Design the fitting that joins a robot's forearm tube, 90 mm outside and 84 mm inside, to its first wrist joint. Measured from the face of the wrist's collar, which is 91 mm across, the tube ends at 6 mm and has two opposite 4.1 mm pin holes at 21 mm; on the other side the collar has an 82 mm bore 9.2 mm deep, an O-ring of 1.5 mm cord to be squeezed to 1.2 mm on its floor, twelve radial holes for M3 countersunk screws 4.4 mm deep, the first 15° from a 2.5 mm dowel that stands 2 mm proud at 43 mm radius, and the pins lie 90° either side of that dowel. The joint carries about 100 N m in bending and 70 N m in torsion in mastic mist, a cable bundle with a plug 11 mm across passes through, and 500 are made a year.

Every working surface is round and shares one axis, so I turn the part from 6061-T6 and drill it.

The wrist spigot is 81.94 mm across and 8 mm long, which leaves the O-ring its 1.2 mm. Its wall is 5.5 mm thick, tapped right through for the twelve M3 screws. The threads lie 4.3 mm from the face, 0.1 mm less than the collar's holes, so the screw cones pull the faces together. Open threads would lead mist past the O-ring into the bore, so the screws go in with a locking compound that also seals them.

A 6 mm shoulder tapers from the wrist's 91 mm to the tube's 90 mm. Behind it, a seat 83.7 mm across and 30 mm long leaves 0.15 mm all round for adhesive. At 100 N m the bond's shear is about 100,000 / (π × 41.85² × 30) = 0.6 MPa. Two 4.1 mm cross holes take 4 mm pins as a second hold. These holes too open into the bore, so the pins are glued in, which keeps them in place and the mist out. The bore is 71 mm or more, ample for the plug.

The part in CadQuery (millimetres):

```python
"""Forearm end."""

import math
import cadquery as cq

PORT_R, BAND = 45.5, 8.5
PILOT_R, PILOT_PLAY, SPIGOT_R = 41, 0.03, 35.5
SEAM_SCREWS, SEAM_SCREW, SEAM_SCREWS_AT, DOWEL, DOWEL_R = 12, (3, 8), 4.3, (2.5, 6), 43  # under the seam band
FIT = 0.01
POINT = math.tan(math.radians(20))  # cone of a 140 degree drill
TUBE_R = 45
TUBE_WALL = 3
TUBE_LAP = 30
TUBE_GLUE = 0.15
STUB_BORE_R = 36.5
END_SHOULDER, TUBE_PIN = 6, (4, 8)
LAP_R = TUBE_R - TUBE_WALL - TUBE_GLUE

# In the frame of the wrist's seam.
tip, top = 0.5 - BAND, END_SHOULDER + TUBE_LAP
forearm_end = (
    cq.Workplane("XZ")
    .polyline([
        (SPIGOT_R, tip), (PILOT_R - PILOT_PLAY, tip), (PILOT_R - PILOT_PLAY, 0), (PORT_R, 0),
        (TUBE_R, END_SHOULDER), (LAP_R, END_SHOULDER), (LAP_R, top),
        (STUB_BORE_R, top), (STUB_BORE_R, END_SHOULDER), (SPIGOT_R, END_SHOULDER),
    ])
    .close()
    .revolve(360, (0, 0, 0), (0, 1, 0))
)
forearm_end = forearm_end.edges(cq.selectors.RadiusNthSelector(-1)).chamfer(0.3)
forearm_end = forearm_end.faces("<Z").edges().chamfer(0.5)
forearm_end = forearm_end.faces(">Z").edges(cq.selectors.RadiusNthSelector(-1)).chamfer(1)
forearm_end = forearm_end.faces(">Z").edges(cq.selectors.RadiusNthSelector(0)).chamfer(0.5)

# seam threads
seam_thread = (
    cq.Workplane("YZ", origin=(SPIGOT_R - 0.5, 0, -SEAM_SCREWS_AT))
    .circle(SEAM_SCREW[0] / 2)
    .extrude(PILOT_R - SPIGOT_R + 1)
)
for k in range(SEAM_SCREWS):
    angle = (180 + 360 * k) / SEAM_SCREWS
    forearm_end = forearm_end.cut(seam_thread.rotate((0, 0, 0), (0, 0, 1), angle))

# seam dowel
dowel_hole_r, dowel_depth = DOWEL[0] / 2 + FIT, DOWEL[1] / 2
dowel_core = round(2 * dowel_hole_r - 0.2, 1)
seam_dowel = (
    cq.Workplane("XZ", origin=(DOWEL_R, 0, 0))
    .polyline([
        (0, -0.3), (dowel_hole_r, -0.3), (dowel_hole_r, dowel_depth),
        (0, dowel_depth + dowel_core / 2 * POINT),
    ])
    .close()
    .revolve(360, (0, 0, 0), (0, 1, 0))
)

# tube pins
tube_pins = (
    cq.Workplane("XZ", origin=(0, 0, END_SHOULDER + TUBE_LAP / 2))
    .circle((TUBE_PIN[0] + 0.1) / 2)
    .extrude(TUBE_R, both=True)
)

result = forearm_end.cut(seam_dowel).cut(tube_pins)
```
